A carriage is driven along a beam by one friction roller with a polyurethane tread, 60 mm outside. Please design the core that the tread is cast on.

Measure from the shoulder on the gearbox shaft. The shoulder is 17 mm across; from it a 14 mm journal runs 27.5 mm and ends in an M6 centre thread, for which we stock 22 mm washers. A 5 x 5 x 20 key starts 2 mm from the shoulder and stands 2 mm proud of the shaft. The roller runs on a wall with a flat 32 mm high and an 8.2 mm slot along its middle; the wall's centreline is 14 mm from the shoulder.

The tread is pressed on with 700 N and drives with up to 270 N at its surface. Rain and coating spray reach it. We need 30 a year.

Peak torque is 270 N x 30 mm = 8.1 N m. At the 7 mm shaft radius that is 1,157 N on the key, which bears on the hub over its straight 15 mm by 2 mm: 39 MPa, easy for stainless 303. That steel also turns well and needs no coating against the spray.

The hub is 28 mm wide, half a millimetre more than the journal, so the end washer clamps the hub against the shoulder and not the shaft's end. That width centres it on the wall and stays inside the 32 mm flat.

I make the rim 44 mm across, which leaves 8 mm of polyurethane to yield under the preload. The body is solid and plain: turned from bar, edges broken by 0.5 mm, and a 5 mm keyway broached right through.

CAD program (FreeCAD, mm):

```python
"""Drive hub."""

import FreeCAD as App
import Part
from FreeCAD import Vector

LEAD_IN = 0.5
KEY = 5
KEY_OUT = 2.3
DRIVE_W = 28
DRIVE_RIM = 44
DRIVE_SHAFT = 14


def block(x, y, z):
    """A box between two values on each axis."""
    return Part.makeBox(x[1] - x[0], y[1] - y[0], z[1] - z[0], Vector(x[0], y[0], z[0]))


def turned(*points):
    """Revolves (radius, z) points about z."""
    corners = [Vector(r, 0, z) for r, z in points]
    face = Part.Face(Part.makePolygon(corners + corners[:1]))
    return face.revolve(Vector(0, 0, 0), Vector(0, 0, 1), 360)


def hub_section(outside, width, bore):
    """(radius, z) of a turned hub with broken edges."""
    r, c = outside / 2, LEAD_IN
    mouth = bore / 2
    return [(mouth + c, 0), (r - c, 0), (r, c), (r, width - c), (r - c, width), (mouth + c, width), (mouth, width - c), (mouth, c)]


def keyway(shaft, width):
    return block((0, shaft / 2 + KEY_OUT), (-KEY / 2, KEY / 2), (0, width))


DRIVE_HUB = hub_section(DRIVE_RIM, DRIVE_W, DRIVE_SHAFT)

hub = turned(*DRIVE_HUB)
hub = hub.cut(keyway(DRIVE_SHAFT, DRIVE_W))

result = hub
Part.show(result)
```
